- Drives the forearm roll of a robot arm: it sits on a servo motor's shaft and turns a larger wheel.
- Datum: the motor's mounting face.
- Shaft: 14 mm, from a shoulder at 7 mm to its end at 30 mm, with a 5 mm key whose top is 9 mm from the axis, and an M5 thread in the end.
- Mating wheel: 56 teeth, module 1.25, 20° pressure angle, toothed from 18 to 30.5 mm, its axis 55.625 mm away.
- For service the motor comes out with this part still on it, through a 50 mm hole.
- 3.8 N m at peak, reversing, at up to 6,000 rpm, in grease.
- 300 pieces a year.

The wheel and the centre distance leave one answer: 2 × 55.625 / 1.25 − 56 = 33 teeth. The tip diameter is then 43.75 mm, which passes the 50 mm hole.

Strength is no issue. The peak torque puts 3.8 / 0.0206 = 185 N on a tooth, some 30 MPa at its root. Wear is, because the pitch line runs at 13 m/s and reverses all day. So the gear is 16MnCr5, turned, hobbed and case-hardened, with the bore ground afterwards so that the teeth run true.

The teeth are 13.5 mm wide and overlap the wheel by 1 mm at the rear. Behind them a plain 30 mm hub reaches back 10 mm to the shaft's shoulder. The whole is 23.5 mm long and stands 0.5 mm beyond the shaft's end, so a washer under the M5 screw clamps the gear and not the shaft. The keyway carries the torque.

CAD program (CadQuery, mm):

```python
"""Roll pinion."""

import math
import cadquery as cq

SHAFT, OUT, KEY = 14, 30, 5  # axes 4 to 6
SHAFT_SHOULDER = 7
ROLL_MODULE = 1.25
ROLL_TEETH = 33
PRESSURE, BACKLASH = math.radians(20), 0.08


def half_tooth(module, teeth, radius):
    """Half the angle that an involute tooth takes up at that radius."""
    lean = math.acos(min(module * teeth / 2 * math.cos(PRESSURE) / radius, 1))
    return (math.pi / 2 - BACKLASH / module) / teeth + math.tan(PRESSURE) - PRESSURE - math.tan(lean) + lean


def tooth_gap(module, teeth, start):
    pitch, edges = module * teeth / 2, []
    radii = [pitch + module * k for k in (-0.9, -0.5, 0, 0.5, 1.1)]
    flanks = []
    for s in (-1, 1):
        angles = [s * (math.pi / teeth - half_tooth(module, teeth, r)) for r in radii]
        flanks.append([cq.Vector(r * math.cos(a), r * math.sin(a), start) for r, a in zip(radii, angles)])
    roots = [cq.Vector(pitch - 1.25 * module, s * 0.12 * module, start) for s in (-1, 1)]
    for flank, root in zip(flanks, roots):
        edges += [
            cq.Edge.makeSpline(flank),
            cq.Edge.makeTangentArc(flank[0], (flank[0] - flank[1]).normalized(), root),
        ]
    edges += [
        cq.Edge.makeLine(*roots),
        cq.Edge.makeThreePointArc(flanks[0][-1], cq.Vector(radii[-1] + 0.5, 0, start), flanks[1][-1]),
    ]
    return cq.Wire.assembleEdges(edges)


# On the motor's shaft, from its shoulder at z = 0.
width = 13.5
bore, hub, tip = SHAFT / 2, SHAFT / 2 + 8, ROLL_MODULE * (ROLL_TEETH / 2 + 1)
length = OUT - SHAFT_SHOULDER + 0.5
key_top = SHAFT / 2 + 0.4 * KEY + 0.3
edge = 0.5

# The half section, anticlockwise, with a lead-in chamfer on each outer corner
blank = (
    cq.Workplane("XZ")
    .polyline([
        (bore, edge),
        (bore + edge, 0),
        (hub - edge, 0),
        (hub, edge),
        (hub, length - width),
        (tip - edge, length - width),
        (tip, length - width + edge),
        (tip, length - edge),
        (tip - edge, length),
        (bore + edge, length),
        (bore, length - edge),
    ])
    .close()
    .revolve(360, (0, 0, 0), (0, 1, 0))
)

gap = cq.Solid.extrudeLinear(
    tooth_gap(ROLL_MODULE, ROLL_TEETH, length - width - 0.1), [], cq.Vector(0, 0, width + 0.2)
)
gaps = (
    cq.Workplane("XY")
    .polarArray(0, 180 / ROLL_TEETH, 360, ROLL_TEETH)
    .eachpoint(lambda loc: gap.moved(loc))
)

keyway = (
    cq.Workplane("XY", origin=(0, 0, -1))
    .center(key_top / 2, 0)
    .rect(key_top, KEY)
    .extrude(length + 2)
)

result = blank.cut(gaps).cut(keyway)
```
